Third of four reductions in a steering servo: this wheel is driven by a small steel pinion and turns a larger one fixed through its middle.

Datum is the shoulder on the larger pinion where the wheel sits, z toward that pinion's end.

- Driving pinion: 12 teeth, module 0.5, 20°, shift +0.4, hardened, axis 13 mm away, toothed from z -0.45 to 2.8 mm.
- Carried pinion: 11 teeth, module 0.6, shift +0.4. Above the shoulder its teeth are turned down to 7.0 mm diameter and end at z 2.8 mm. That end rubs on a bush, and the wheel must not.
- The output wheel's face is at z -0.4 mm. The output shaft, 8.6 mm thick, is 15 mm away, with a collar above z 3.05 mm.

Stall torque is 0.87 N·m, both ways, in grease. 20,000 a year; no grinding.

The centres give 2 × 13 / 0.5 - 12 = 40 teeth, shifted by -0.4. The wheel is 20.6 mm across and clears the output shaft by 0.4 mm.

The tooth force is 0.87 / 0.010 = 87 N. On a 2.5 mm face of module 0.5 that is 70 MPa, or about 250 MPa at the root with a form factor near 3.5. Brass would have little margin, so the wheel is 42CrMo4.

The 2.5 mm face lies wholly within the driving pinion's teeth. It also stops 0.3 mm below the carried pinion's end, so only that end touches the bush.

The hole is broached to the shape of the eleven shortened teeth, 0.015 mm tight. Torque passes through tooth flanks, not friction: about 275 N over eleven flanks is some 14 MPa. The blank is turned and broached, then hobbed, tumbled and blackened.

CAD program (build123d, mm):

```python
"""Third wheel."""

import math
from build123d import *

WHEEL_3 = (0.5, 40, -0.4)
PINION_3 = (0.6, 11, 0.4)
PRESSURE_ANGLE, BACKLASH = 20, 0.03  # the backlash comes off each tooth
FACE_3 = 2.5
STUB_3_D = 7
STUB_PRESS = 0.015


def polar(radius, angle):
    return radius * math.cos(angle), radius * math.sin(angle)


def tip_d(gear):
    module, teeth, shift = gear
    return module * (teeth + 2 + 2 * shift)


def gear_outline(gear, outside=None, thinner=0):
    """Involute teeth, the first on +x. outside: the diameter that stub teeth are turned down to."""
    module, teeth, shift = gear
    alpha, pitch = math.radians(PRESSURE_ANGLE), module * teeth / 2
    base, root, tip = pitch * math.cos(alpha), pitch + module * (shift - 1.25), (outside or tip_d(gear)) / 2
    thickness = module * (math.pi / 2 + 2 * shift * math.tan(alpha)) - BACKLASH - thinner

    def half(radius):
        angle = math.acos(min(base / radius, 1))
        return thickness / (2 * pitch) + math.tan(alpha) - alpha - math.tan(angle) + angle

    start = max(base, root)
    radii, step, edges = (start, start + 0.4 * (tip - start), tip), 2 * math.pi / teeth, []
    for k in range(teeth):
        rise, fall = ([polar(r, k * step + side * half(r)) for r in radii] for side in (-1, 1))
        foot, next_foot = polar(root, k * step + half(start)), polar(root, (k + 1) * step - half(start))
        edges += [Edge.make_three_point_arc(*rise), Edge.make_three_point_arc(*fall)]
        edges += [Edge.make_three_point_arc(rise[2], polar(tip, k * step), fall[2])]
        edges += [Edge.make_three_point_arc(foot, polar(root, (k + 0.5) * step), next_foot)]
        if base > root:
            edges += [Edge.make_line(fall[0], foot), Edge.make_line(next_foot, polar(base, (k + 1) * step - half(base)))]
    face = Face(Wire(edges))
    return Sketch([face if face.normal_at().Z > 0 else -face])


def stub_hole(pinion, stub_d):
    """The broached hole that grips a pinion's stub teeth."""
    return gear_outline(pinion, stub_d - 2 * STUB_PRESS, 2 * STUB_PRESS)


with BuildPart() as wheel:
    extrude(gear_outline(WHEEL_3), FACE_3)
    extrude(stub_hole(PINION_3, STUB_3_D), FACE_3, mode=Mode.SUBTRACT)

result = wheel.part
```
